Right-hand wall beside a combat robot's disc; one a year. Datum: disc axis, (back,up), mm.
- Bearings, outer side: 52 mm (0,0), starting 2 mm from the inner face, holder M8 (±29,±29), 46 kN bites; 42 mm (54,±195.7), (141.1,0), starting 5 mm from it, holders M6 34 mm fore and aft, the last above and below.
- Inner side: 187 mm pulley, 9 mm away.
- Motor (300,0), 97 mm pulley, slides ±10; M8 (±36,±58) from it.
- Spigots: 15 mm (232,±125), M6; 14 mm (262,±94), (478,±52).
- Angles M6: (20,±85.5), (20,±106.5), (20,±127.5). Cleats M5: (11.6,±234), (26.7,±228.7).
- Bulkhead tabs 20x3: (250.5,±124).
- Units: M4 (526,±39), (380,64), (456,64); M5 (392,±34). Terminals to reach: (438–478,±12).
- Liner M4: (84,±52), (200,±51), (160,±172).
- Grommets 20 mm: (444,-68), (578,0). Lock pin 10 mm: (-16.2,-70.2).
- Decks: 246.7 high at the axis, falling 19.7°; edge screws M4 at 191, 309, 427 back. Tail skin 2 mm: M5 at 567, 597.

Everything hangs on this plate, so it is one piece of 8 mm 6061-T6, laser cut. The thickness also serves the edges: an M5 thread there leaves 1.5 mm of metal on each side.

The bearing and post seats are bored in one set-up, which keeps shafts and posts in line. The disc's bearing sits 6 mm deep and the three smaller ones 3 mm; their holders take the rest. The large bearing's holder can slip on its screws, so the plate's own seat must bear a whole bite. Less the 0.5 mm lead-in, that presses with 46,000 / (52 × 5.5) = 161 MPa; 6061-T6 yields at about 240 MPa, so the seat holds. In front of that seat the plate keeps 16 mm of metal.

The pulley runs 9 mm from the inner face, so the holder's M8 screws are countersunk flush.

The motor's opening is 102 mm wide and stretched by 10 mm. Its pulley can thus pass through up to 7 mm ahead of its place, where the belt is slack. A 60 x 44 mm window gives access to the terminals.

Further windows take out weight between the loaded seats. Their corners are rounded, by 12 mm in the large ones.

The model, in CadQuery:

```python
"""Right support."""

import math
import cadquery as cq


def sin(a):
    return math.sin(math.radians(a))


def cos(a):
    return math.cos(math.radians(a))


def tan(a):
    return math.tan(math.radians(a))


def polar(r, a):
    return (r * cos(a), r * sin(a))


def both(spots):
    """These spots above the middle, and their twins below."""
    return [(u, up * w) for up in (1, -1) for u, w in spots]


PITCH = {3: 0.5, 4: 0.7, 5: 0.8, 6: 1, 8: 1.25, 12: 1.75}
CLEAR = {3: 3.4, 4: 4.5, 5: 5.5, 6: 6.6, 8: 9, 12: 13}
SINK = 2.24  # ISO 10642 head, in diameters
LEAD = 0.5  # lead-in chamfer
TOP, APEX = 252, 705  # the deck's outer face stands this high over the disc's axis, and meets the other deck's this far back
SLOPE = math.degrees(math.atan2(TOP, APEX))
PANEL = 5
SHEET = 3
TAIL_U = 553
SKIN = 2
SUPPORT_T, SUPPORT_END = 8, 612
SEAT, DISC_SEAT = 3, 6  # each bearing stands this deep in its plate, as the housing's pilot
HORN, SWEEP_MID, SWEEP_END, NOTCH_R = (-76, 16), (-26, 83), 146, 42  # the support's swept front edge
FRONT_T = 4
ANGLE_HOLE = 16
CORNER_W = 106.5
CORNER_PITCH = 21
CORNER_SIDE = [CORNER_PITCH * k for k in (-1, 0, 1)]
CORNER_HOLES = both([(FRONT_T + ANGLE_HOLE, CORNER_W + w) for w in CORNER_SIDE])
CLEAT = 16
CLEAT_S = 25
CLEAT_HOLES = (-8, 8)
TOWER_POSTS = both([(232, 125)])
SLOT_POSTS = both([(262, 94), (478, 52)])
POST_SEAT = 15
SLOT_SEAT = 14
EDGE_SCREWS, EDGE_DEPTH = (205, 330, 455), 14  # along the deck, into the supports' edges
SKIN_SCREWS, SKIN_DEPTH = (603, 635), 12  # further along, through the tail's skin into the same edges
BULKHEAD_U = 249
TAB, TAB_W, TAB_PLAY = 20, 124, 0.3  # the bulkhead's tabs in the supports
LINER_SCREWS = both([(84, 52), (200, 51), (160, 172)])
DISC_BEARING = (25, 52, 18, 31.3, 44.2)  # spherical roller bearing 22205: bore, outside, width, inner ring, outer ring
HOUSING_BOLT = 29
HOUSING_LIP = 46
HOUSING_BOLTS = both([(-HOUSING_BOLT, HOUSING_BOLT), (HOUSING_BOLT, HOUSING_BOLT)])
LOCK_HOLE = 10.1
LOCK_R = 72
SUPPORT_LOCK = polar(LOCK_R, 257)
MOTOR_U = 300
MOUNT_BOLTS = both([(-36, 58), (36, 58)])
MOUNT_SLIDE = 20
MOTOR_OPENING = 102
CHAIN_PITCH, CHAIN_LINKS, CHAIN_LEAN = 9.525, 60, 24  # 06B-1
SPROCKET_N = 15
CHAIN_RUN, CHAIN_SLACK = (CHAIN_LINKS - SPROCKET_N) / 2, 0.1  # links in a run; the centres are this much closer, for 1.4 % of sag
CHAIN_C = CHAIN_RUN * CHAIN_PITCH - CHAIN_SLACK
AXLE_U = 54
AXLE_W = CHAIN_C * cos(CHAIN_LEAN)
JACK_U = AXLE_U + CHAIN_C * sin(CHAIN_LEAN)
AXLE_BEARING = (20, 42, 12, 27, 35)  # 6004
BLOCK_BOLT = 34
BLOCK_LIP = 37
SHAFTS = [(AXLE_U, AXLE_W, 0), (AXLE_U, -AXLE_W, 0), (JACK_U, 0, 90)]  # place, and the turn of its housings
BLOCK_HOLES = [(u + end * BLOCK_BOLT * cos(a), w + end * BLOCK_BOLT * sin(a)) for u, w, a in SHAFTS for end in (-1, 1)]
BUS_U = 458
BUS_WINDOW = (60, 44)
CONTROLLER_U = 526
CONTROLLER_EARS = (-39, 39)
CONTACTOR_U = 392
CONTACTOR_EARS = (-34, 34)
RESISTOR_AT = (418, 64)
RESISTOR_EARS = (-38, 38)
GROMMETS = [(444, -68), (578, 0)]
GROMMET_D = 20


def roof(u, depth=PANEL):
    """The height at u of the plane that lies this deep under the deck's outer face."""
    return TOP - u * tan(SLOPE) - depth / cos(SLOPE)


DECK = cq.Plane(origin=(0, 0, TOP), xDir=(cos(SLOPE), 0, -sin(SLOPE)), normal=(sin(SLOPE), 0, cos(SLOPE)))
CLEAT_SPOTS = [(p.x, p.z) for p in (DECK.toWorldCoords((CLEAT_S + s, 0, -PANEL - CLEAT / 2)) for s in CLEAT_HOLES)]


def box(x0, x1, y0, y1):
    return [(x0, y0), (x1, y0), (x1, y1), (x0, y1)]


def window(points, corner):
    return cq.Workplane("XY").polyline(points).close().extrude(SUPPORT_T).edges("|Z").fillet(corner)


def turned(profile):
    """A profile of (radius, z), revolved about z."""
    return cq.Workplane("XZ").polyline(profile).close().revolve(360, (0, 0, 0), (0, 1, 0)).val()


def drill_depth(d, depth):
    return depth + 3 * PITCH[d]


def tapped(plane, d, depth):
    """A blind tapped hole along the plane's z."""
    core, deep = round(d - PITCH[d], 1) / 2, drill_depth(d, depth)
    hole = turned([(0, 0), (d / 2, 0), (d / 2, depth), (core, depth), (core, deep), (0, deep + core / tan(59))])
    return hole.moved(cq.Location(plane))


def bore(d, z0, z1):
    """With a lead-in at each end."""
    r = d / 2
    return turned([(0, z0), (r + LEAD, z0), (r, z0 + LEAD), (r, z1 - LEAD), (r + LEAD, z1), (0, z1)])


def seat(d, lip, face, depth):
    """A seat in the face z = face, with its lead-in and the hole through its shoulder."""
    r = d / 2
    step = [(lip / 2, face - depth), (r, face - depth)] if lip < d else []
    return turned([(0, -1), (lip / 2, -1), *step, (r, face - LEAD), (r + LEAD, face), (0, face)])


SUPPORT_WINDOWS = [[(u, up * w) for u, w in ((78, 60), (212, 60), (212, 146), (112, 178), (78, 150))]
                   for up in (1, -1)] + [box(176, 226, -42, 42)]
RIGHT_WINDOWS = [[(u, up * w) for u, w in ((282, 80), (380, 80), (380, 90), (282, 122))] for up in (1, -1)]
TAB_SLOTS, TAB_SLOT = both([(BULKHEAD_U + SHEET / 2, TAB_W)]), (TAB + SHEET + TAB_PLAY, SHEET + TAB_PLAY)


def flipped(spots):
    """Spots (u, w) in the support's own x and y; the right one lies the other way up."""
    return [(u, -w) for u, w in spots]


# Tapped holes for what the support carries, by thread
SUPPORT_TAPS = {
    4: [(CONTROLLER_U, w) for w in CONTROLLER_EARS] + LINER_SCREWS
       + flipped([(RESISTOR_AT[0] + u, RESISTOR_AT[1]) for u in RESISTOR_EARS]),
    5: [(CONTACTOR_U, w) for w in CONTACTOR_EARS],
    8: [(MOTOR_U + u, w) for u, w in MOUNT_BOLTS],
}
SUPPORT_HOLES = BLOCK_HOLES + CORNER_HOLES + TOWER_POSTS  # clearance holes for M6


def edge_holes():
    """Where the screws of decks and tail enter a support's edges: a plane with z pointing in, the thread, its depth."""
    rows = ((EDGE_SCREWS, PANEL, 4, EDGE_DEPTH), (SKIN_SCREWS, SKIN, 5, SKIN_DEPTH))
    spots = [(DECK.toWorldCoords((s, 0, -under)), *thread) for row, under, *thread in rows for s in row]
    return [(cq.Plane(origin=(p.x, up * p.z, SUPPORT_T / 2), xDir=(0, 0, 1), normal=(-sin(SLOPE), -up * cos(SLOPE), 0)),
             *thread)
            for up in (1, -1) for p, *thread in spots]


notch = (-math.sqrt(NOTCH_R ** 2 - HORN[1] ** 2), HORN[1])
edge = [(0, roof(0)), (TAIL_U, roof(TAIL_U)), (TAIL_U + 2, roof(TAIL_U + 2, SKIN)),
        (SUPPORT_END, roof(SUPPORT_END, SKIN))]

plate = (
    cq.Workplane("XY")
    .polyline(edge + [(u, -w) for u, w in reversed(edge)] + [(0, -SWEEP_END)])
    .threePointArc((SWEEP_MID[0], -SWEEP_MID[1]), (HORN[0], -HORN[1] - 2))
    .lineTo(HORN[0], -HORN[1])
    .lineTo(notch[0], -notch[1])
    .threePointArc((-NOTCH_R, 0), notch)
    .lineTo(*HORN)
    .lineTo(HORN[0], HORN[1] + 2)
    .threePointArc(SWEEP_MID, (0, SWEEP_END))
    .close()
    .extrude(SUPPORT_T)
)
for points in SUPPORT_WINDOWS:
    plate = plate.cut(window(points, 12))
for points in RIGHT_WINDOWS:
    plate = plate.cut(window(points, 4))
plate = plate.cut(
    cq.Workplane("XY").center(BUS_U, 0).rect(*BUS_WINDOW).extrude(SUPPORT_T).edges("|Z").fillet(5)
)
plate = (
    plate
    .pushPoints(TAB_SLOTS).slot2D(*TAB_SLOT, 90).cutBlind(SUPPORT_T)
    .pushPoints([(MOTOR_U, 0)]).slot2D(MOUNT_SLIDE / 2 + MOTOR_OPENING, MOTOR_OPENING).cutBlind(SUPPORT_T)
)

for spots, size in (
    ([(0, 0)], (DISC_BEARING[1], HOUSING_LIP, SUPPORT_T, DISC_SEAT)),
    ([(u, w) for u, w, _ in SHAFTS], (AXLE_BEARING[1], BLOCK_LIP, SUPPORT_T, SEAT)),
    (TOWER_POSTS, (POST_SEAT, CLEAR[6], SUPPORT_T, SEAT)),
    (flipped([SUPPORT_LOCK]), (LOCK_HOLE, LOCK_HOLE, SUPPORT_T, SEAT)),
):
    plate = plate.pushPoints(spots).cutEach(lambda loc: seat(*size).moved(loc))
plate = plate.pushPoints(SLOT_POSTS).cutEach(lambda loc: bore(SLOT_SEAT, 0, SUPPORT_T).moved(loc))

plate = (
    plate
    .pushPoints(SUPPORT_HOLES).circle(CLEAR[6] / 2).cutBlind(SUPPORT_T)
    .pushPoints(flipped(GROMMETS)).circle(GROMMET_D / 2).cutBlind(SUPPORT_T)
)
for d, spots in SUPPORT_TAPS.items():
    plate = plate.pushPoints(spots).circle(d / 2).cutBlind(SUPPORT_T)

# For ISO 10642 heads, in the face z = 0
underside = cq.Workplane(cq.Plane(origin=(0, 0, 0), xDir=(1, 0, 0), normal=(0, 0, -1)))
plate = (
    plate.copyWorkplane(underside)
    .pushPoints(HOUSING_BOLTS).cskHole(CLEAR[8], SINK * 8, 90)
    .pushPoints(both(CLEAT_SPOTS)).cskHole(CLEAR[5], SINK * 5, 90)
)

for hole in edge_holes():
    plate = plate.cut(cq.Workplane(obj=tapped(*hole)))

result = plate
```
